- Joins a levelling foot to the lower end of a corner post on a floor-standing wafer polishing machine.
- Post: upright square tube, 76.2 outside with a 4.76 wall and outside corners of radius 9.5, centred on the foot. It can be sawn to suit this part.
- The frame's underside lies 110 mm above the floor. Horizontal tubes, 76.2 square and flush with that underside, butt against two adjoining sides of the part.
- Foot: M20 stud whose top is 160 mm above the floor. A lock nut is tightened against the part from below.
- The machine weighs 2,000 kg. On an uneven floor two feet may carry all of it, so one takes 2,000 × 9.81 / 2 = 9,810 N.
- Alkaline slurry can drip onto it.
- 160 are needed a year.

The foot pushes up in the middle of a hollow post, so the part must bridge the tube's mouth. I use a solid block of S235, plasma-cut from 25.4 mm plate and welded under the post. It is the frame's own steel and is painted with it.

Taken as a beam over the 66.7 mm mouth, its weakest section runs through the hole and is 56.2 mm wide. The stress there is (9,810 × 66.7 / 4) / (56.2 × 25.4² / 6) = 27 MPa, which is low for this steel.

The thickness also gives the M20 stud 25.4 mm of thread, 1.27 diameters. The hole goes right through, because the stud stands 24.6 mm above the block, inside the post.

The outline repeats the tube's 76.2 mm square and its 9.5 mm corners. The weld then runs round an even joint, and the horizontal tubes meet a flush face.

The model, in build123d:

```python
"""Foot block. Its underside is z = 0, 110 mm above the floor, and the foot's axis is the z axis."""

from build123d import *

TUBE = 76.2
TUBE_WALL = 4.76
SILL = 25.4
FOOT_THREAD = 20


def disc(plane, d, bore=0):
    with BuildSketch(plane) as sketch:
        Circle(d / 2)
        if bore:
            Circle(bore / 2, mode=Mode.SUBTRACT)
    return sketch.sketch


def window(plane, u0, u1, v0, v1, radius=0):
    with BuildSketch(plane) as sketch:
        with Locations(((u0 + u1) / 2, (v0 + v1) / 2)):
            Rectangle(u1 - u0, v1 - v0)
        if radius:
            fillet(sketch.vertices(), radius)
    return sketch.sketch


CUT = Mode.SUBTRACT

with BuildPart() as block:
    extrude(window(Plane.XY, -TUBE / 2, TUBE / 2, -TUBE / 2, TUBE / 2, 2 * TUBE_WALL), SILL)
    extrude(disc(Plane.XY, FOOT_THREAD), SILL, mode=CUT)

result = block.part
```
